- Job: keep splashes and dust out of a rover's body, at the joint between its frame and a flat cover plate. There is one such joint at the top and one at the bottom.
- The plates are 206 × 228 mm. The frame's flanges reach inward to x = ±87 and y = ±99 from the centre.
- Round stops, 7 mm across, hold each joint open by 1.0 mm when the screws are tight.
- Stops in both joints: (0, ±106), (±93.5, 0), (±93.5, ±106).
- Further stops at (±93.5, ±77) in the top joint, and at (±93.5, ±60) in the bottom one.
- The plates come off for service, and the seal should stay with its plate.
- 600 a year, half for each joint.

One pattern with the holes of both joints needs one steel-rule die and one stock item. A hole that a joint doesn't use lies between solid plate and solid flange, so it opens no path.

Self-adhesive closed-cell foam stays on the plate. It is 1.5 mm thick, and the stops squeeze it to 1.0 mm, a third of its thickness, however hard the screws are driven.

The ring is 202 × 224 mm outside and 174 × 198 mm inside, so its inner edge follows the flanges. All 16 holes are 7.4 mm, which leaves 0.2 mm round each stop. The narrowest foam is 2.3 mm, between the end holes and the outer edge.

The part in build123d (millimetres):

```python
"""Gasket. One gasket serves lid and floor, and has the holes of both."""

from build123d import *

CORNERS = {"front right": (-1, -1), "front left": (1, -1), "rear left": (1, 1), "rear right": (-1, 1)}
BOX_W = 204
BOX_L = 244
BEVEL = 9
SIDE_FLANGE, END_FLANGE = 15, 23                # reach from the wall's outer face
PLATE_R = 4
SCREW_X, END_SCREW_Y, LID_SCREW_Y = 93.5, 106, 77
FLOOR_SCREW_Y = 60                              # the further stops of the bottom joint
GASKET_T = 1.5
GASKET_HOLE = 7.4
GASKET_OUTSIDE, GASKET_INSIDE = (BOX_W - 2, BOX_L - 2 * BEVEL - 2), (BOX_W - 2 * SIDE_FLANGE, BOX_L - 2 * END_FLANGE)
CORNER_SCREWS = [(side * SCREW_X, end * END_SCREW_Y) for side, end in CORNERS.values()]
FLOOR_SCREWS, LID_SCREWS = [[(0, -END_SCREW_Y), (0, END_SCREW_Y), *[(x, y) for x in (-SCREW_X, SCREW_X) for y in (-pitch, 0, pitch)]] for pitch in (FLOOR_SCREW_Y, LID_SCREW_Y)]
GASKET_HOLES = sorted({*FLOOR_SCREWS, *LID_SCREWS, *CORNER_SCREWS})

with BuildPart() as gasket:
    with BuildSketch():
        RectangleRounded(*GASKET_OUTSIDE, PLATE_R)
        RectangleRounded(*GASKET_INSIDE, PLATE_R, mode=Mode.SUBTRACT)
    extrude(amount=GASKET_T)
    with Locations(*GASKET_HOLES):
        Hole(GASKET_HOLE / 2)

result = gasket.part
```
